A pool robot of about 5.3 kg has two hulls that flood on purpose. Something in each hull end must carry it. Design the piece for the port bow; turned half round, it also serves the starboard stern, 12 mm higher. A mirror image fills the other two corners.

In mm from the craft's middle (x to port, y aft) and the keel (z): the hull's inner walls are at x 114 and 220.5 and y -233 at z 124, and lean in by 1.3 degrees downward. Vertical corners are 32 inside and 74 outside, the bilge 25, the floor at z 3. Ribs support the piece at z 6. A stop rib reaches y -33.4 and z 22. A post from the deck comes down to z 106 at (167, -128).

In the mirrored place a gearbox reaches x 126.5 above z 82. With water at z 82, each piece must displace 1.25 litres at the bow and 1.05 at the stern. 40,000 a year.

A hollow tank would lose its lift at the first crack. Closed-cell foam keeps it even when pierced, so I mould a solid block in a closed tool.

The block follows the hull with 0.5 mm of play at walls and end, because volume is what counts. It runs from z 6, on the ribs, to z 106, under the post, so it can neither rise nor drop. The inboard end leans by 1 degree for release and clears the stop rib.

Above z 79 the side next to the channel is cut back to x 128. That clears the gearbox by 3 mm below and 1.5 mm at the side, and keeps both hands of the piece true mirror images.

Below the waterline the section averages about 189 cm². Over 76 mm, less the rounded bilge, that gives 1.39 litres at the bow. Over 64 mm it gives 1.17 at the stern. The whole block is about 1.8 litres, so some reserve stays above water.

The part in build123d (millimetres):

```python
"""Float."""

import math
from functools import cache
from build123d import *

DRAFT = 1
HULL_WALL, UNDER_Z = 3, 124
HULL_IN, HULL_OUT, HULL_END, HULL_R_OUT, HULL_R_IN, BILGE_R, HULL_DRAFT = 111, 223.5, 236, 77, 35, 28, 1.3
HULL_MID = (HULL_IN + HULL_OUT) / 2
FLOAT_Z = 6
FLOAT_TOP = 106
FLOAT_FROM = 32
FLOAT_PLAY = 0.5
FLOAT_STEP_X = 128
FLOAT_STEP_Z = 79


def slope(angle):
    return math.tan(math.radians(angle))


def plan(w, l, r=0, z=0, at=(0, 0)):
    """A level rectangle with corners r; an oblong if r is half its width."""
    with BuildSketch(Plane.XY.offset(z)) as sketch:
        with Locations(at):
            if not r:
                Rectangle(w, l)
            elif 2 * r >= min(w, l):
                SlotOverall(max(w, l), min(w, l), rotation=90 * (l > w))
            else:
                RectangleRounded(w, l, r)
    return sketch.sketch


def polygon(points, plane=Plane.XY):
    """A point with a third number is a corner of that radius."""
    with BuildSketch(plane) as sketch:
        with BuildLine():
            Polyline(*[p[:2] for p in points], close=True)
        make_face()
        for x, y, r in (p for p in points if len(p) > 2):
            fillet(sketch.vertices().sort_by_distance((x, y, 0))[0], r)
    return sketch.sketch


def tapered(sketch, amount, angle=DRAFT, way=(0, 0, 1)):
    """The sketch extruded along way; it narrows by the draft angle as it goes."""
    way, solids = Vector(way) * math.copysign(1, amount), []
    for face in sketch.faces():
        with BuildPart() as body:
            extrude(face, abs(amount), dir=way)
            if angle:
                draft(body.faces().filter_by(lambda f: abs(f.normal_at().dot(way)) < 0.01), Plane(face.center(), z_dir=way), angle)
        solids += body.solids()
    return Part(solids)


@cache
def hull_form(depth, top):
    """The port hull, depth under its skin."""
    grow = (top - UNDER_Z) * slope(HULL_DRAFT) - depth
    x0, x1, y, inner, outer = HULL_IN - grow, HULL_OUT + grow, HULL_END + grow, HULL_R_IN + grow, HULL_R_OUT + grow
    with BuildPart() as hull:
        add(tapered(polygon([(x0, -y, inner), (x1, -y, outer), (x1, y, outer), (x0, y, inner)], Plane.XY.offset(top)), depth - top, HULL_DRAFT))
        fillet(hull.edges().group_by(Axis.Z)[0], BILGE_R - depth)
    return hull.part


def float_step():
    """Way for the gearbox, cut from the side next to the channel."""
    return tapered(plan(100, 600, 0, FLOAT_STEP_Z, (FLOAT_STEP_X - 50, 0)), 40, -2)


@cache
def make_float():
    """Closed-cell foam for the port bow and the starboard stern."""
    with BuildPart() as foam:
        add(hull_form(HULL_WALL + FLOAT_PLAY, FLOAT_TOP))
        add(tapered(plan(300, 300, 0, FLOAT_TOP, (HULL_MID, -FLOAT_FROM - 150)), FLOAT_Z - FLOAT_TOP), mode=Mode.INTERSECT)
        add(float_step(), mode=Mode.SUBTRACT)
    return foam.part


result = make_float()
```
